A gas meter sends most of its flow through a bundle of narrow slits and a small, fixed share through a sensor. This foil forms the slits.

- It winds round a core 5 mm in diameter and 15 mm long, inside a tube of 11 mm bore and 16 mm length.
- A second foil of the same shape, started half a turn round, lies between its turns.
- Full flow is 10 slm of hydrogen along the core. The pressure drop must rise in proportion to flow and stay under 4 mbar at atmospheric pressure.
- The slits must keep their height without separate spacers.
- It is in the gas: clean metal only, 5 to 50 °C.
- 8,000 a year.

Pressure drop proportional to flow means laminar flow, so the slits must be low and long. I take 0.05 mm 316L strip, 15 mm wide, creased and then rolled. The pitch is 0.4 mm a turn, shared by two foils, which leaves gaps of about 0.15 mm, a hundredth of their length.

The slits add up to about 377 mm of width. At 10 slm the Reynolds number is about 9 and the drop is near 2 mbar, which is to be tested.

The spiral has 22 bays of 120°, a little over seven turns. Creases 0.13 mm high between the bays hold the other foil off. With that foil half a turn round, its creases fall 60° away, so the two cannot nest. The last two bays have no creases and lie against the tube.

The model, in CadQuery:

```python
"""Bypass foil. A spiral whose creases hold the other foil off."""

from math import acos, cos, degrees, radians, sin, tan
import cadquery as cq

CORE_D, FOIL_L, FOIL_T, FOIL_GAP = 5, 15, 0.05, 0.15  # two foils, rolled together, pass 820 times the sensor's flow
FOIL_BAYS, FOIL_BAY, FOIL_FLAT, CREASE_H, CREASE_R = 22, 120, 0.06, 0.13, 0.3
FOIL_RISE = 2 * (FOIL_T + FOIL_GAP) * FOIL_BAY / 360


def foil_bends():
    """From the core outward: each bend's radius and angle, and the flat after it."""
    for bay in range(FOIL_BAYS):
        r = (CORE_D + FOIL_T) / 2 + (bay + 0.5) * FOIL_RISE
        half = acos((r - CREASE_R) / (r - CREASE_R + CREASE_H))
        flank, crease = (r - CREASE_R) * tan(half), 2 * degrees(half)
        if bay < FOIL_BAYS - 2:
            yield from [(r, FOIL_BAY - crease, flank), (CREASE_R, crease, flank)]
        else:  # the tail lies against the tube
            yield r, FOIL_BAY, FOIL_FLAT


start = ((CORE_D + FOIL_T) / 2, 0)
heading = 90
run = cq.Workplane("XY").moveTo(*start).polarLine(FOIL_FLAT, heading)
for radius, angle, flat in foil_bends():
    chord = 2 * radius * sin(radians(angle / 2))
    toward = radians(heading + angle / 2)
    heading += angle
    run = run.tangentArcPoint((chord * cos(toward), chord * sin(toward))).polarLine(flat, heading)

foil = (
    cq.Workplane("XZ")
    .center(*start)
    .rect(FOIL_T, FOIL_L, centered=(True, False))
    .sweep(run.wire(), transition="transformed", clean=False)
)

result = foil
```
